A small servo sits in an aircraft's tail, behind an opening in the face that the tail panel joins. This part shuts the opening and keeps the servo in place.

Datum, in mm: x outward from the joint face along the servo's shaft, y aft of the shaft, z across.

- Foam lies at x −4.5; the opening in it is 10.6 wide and runs from y −24 to y 11.
- The socket plate ahead ends at y −26. Outside, continue the tail's symmetric four-digit aerofoil, which runs from y −138 to y 42, about 16 thick at most and 3 at its trailing edge.
- Servo ears: outer faces at x −16, holes at y 8 and y −20, for 2.2 × 19 tapping screws into a seat behind.
- A drive stud, Ø6, turns through the cover. Its Ø8 collar ends at x −6.3 and must not escape outward.
- Nothing may stand proud of x = 0.
- Servo torque 0.31 N m.
- It fits both sides; 800 a year.

Three jobs share two screws here: closing the hole, clamping the servo and retaining the stud. The plate is 4.5 mm thick, fills the space between foam and joint face, and runs from y −25.4 to y 12 on the tail's aerofoil.

Two legs, 4.4 × 8 mm, reach 11.5 mm in from the plate and press on the servo's ears. The long screws run down through them, so tightening the cover also clamps the servo. Their heads bear on seats 3 mm below the joint face.

A 1.5 mm step behind the plate enters the opening. It ends 0.3 mm from the stud's collar. The Ø6.5 hole lets the 6 mm shaft turn but stops the 8 mm collar. Aft of y −7 the plate is narrower than the opening, so there the step, 10 mm wide, does the closing: it leaves 0.3 mm open along each side and 0.8 mm at the rear corners.

The cover is symmetric about its chord plane and fits both sides. With deep legs on a small plate, sintered PA12 avoids a tool.

CAD program (CadQuery, mm):

```python
"""Tail servo cover. The rear end of the fuselage's tail rib: it shuts the servo's opening, keeps the drive stud, and clamps the servo's ears with two legs."""

import math
import cadquery as cq

SIDES = (1, -1)  # rear, front
DRAFT = 1.2
SLOPE = math.tan(math.radians(DRAFT))
TRAILING_EDGE = 3
TAIL_SERVO = (23, 10, 20, 5.5, 5.5, 1.5, 28)
TAIL = (-138, 42, 15)  # front, rear, thickness
TAIL_RIB, TAIL_SOCKET_END, TAIL_COVER_END = 4.5, -26, 12
STUD_D = 6
TAIL_SERVO_TOP = -12
TAIL_COVER_PLUG, TAIL_COVER_SEAT, TAIL_COVER_LEG = 1.5, -3, (4.4, 8)

MARKS = [k / 8 for k in range(-8, 9)]


def tail_section(front, rear, thick):
    """The points of the tail's symmetric four-digit aerofoil."""
    half = lambda c: 5 * thick * (0.2969 * math.sqrt(c) - 0.126 * c - 0.3516 * c ** 2 + 0.2843 * c ** 3 - 0.1036 * c ** 4) + TRAILING_EDGE / 2 * c
    return [(front + (rear - front) * m * m, math.copysign(half(m * m), m)) for m in MARKS]


def servo_ears(servo):
    """Where a servo's two ear holes lie along its case, from the shaft."""
    length, _, _, shaft, _, _, pitch = servo
    return [shaft - length / 2 + k * pitch / 2 for k in SIDES]


def tail_plate(back, start, end):
    """A plate on the tail's aerofoil between the foam at back and the joint, from start to end along the chord."""
    front, rear, thick = TAIL
    plate = (
        cq.Workplane("YZ")
        .workplane(offset=back)
        .spline(tail_section(front, rear, thick), parameters=MARKS)
        .close()
        .workplane(offset=-back)
        .spline(tail_section(front + 0.1, rear, thick - 0.2), parameters=MARKS)
        .close()
        .loft(ruled=True)
    )
    floor, mouth = -back, 2 * back
    by = (floor - mouth) * SLOPE
    ends = (
        cq.Workplane("XY")
        .polyline([(floor, start), (floor, end), (mouth, end + by), (mouth, start - by)])
        .close()
        .extrude(20, both=True)
    )
    return plate.intersect(ends)


_, width, _, _, ears, ear, _ = TAIL_SERVO
rear, front = servo_ears(TAIL_SERVO)
along, across = TAIL_COVER_LEG

plug = (
    cq.Workplane("YZ", origin=(-TAIL_RIB, 0, 0))
    .center((front + rear) / 2, 0)
    .rect(rear - front + along, width)
    .extrude(-TAIL_COVER_PLUG)
)
legs = (
    cq.Workplane("YZ", origin=(-TAIL_RIB, 0, 0))
    .pushPoints([(front, 0), (rear, 0)])
    .rect(along, across)
    .extrude(TAIL_SERVO_TOP - ears + ear + TAIL_RIB)
)

result = (
    tail_plate(-TAIL_RIB, TAIL_SOCKET_END + 0.6, TAIL_COVER_END)
    .union(plug)
    .union(legs)
    .faces(">X")
    .workplane(origin=(0, 0, 0))
    .pushPoints([(front, 0), (rear, 0)])
    .cboreHole(2.4, 4.6, -TAIL_COVER_SEAT)
    .faces(">X")
    .workplane(origin=(0, 0, 0))
    .pushPoints([(0, 0)])
    .hole(STUD_D + 0.5)
)
```
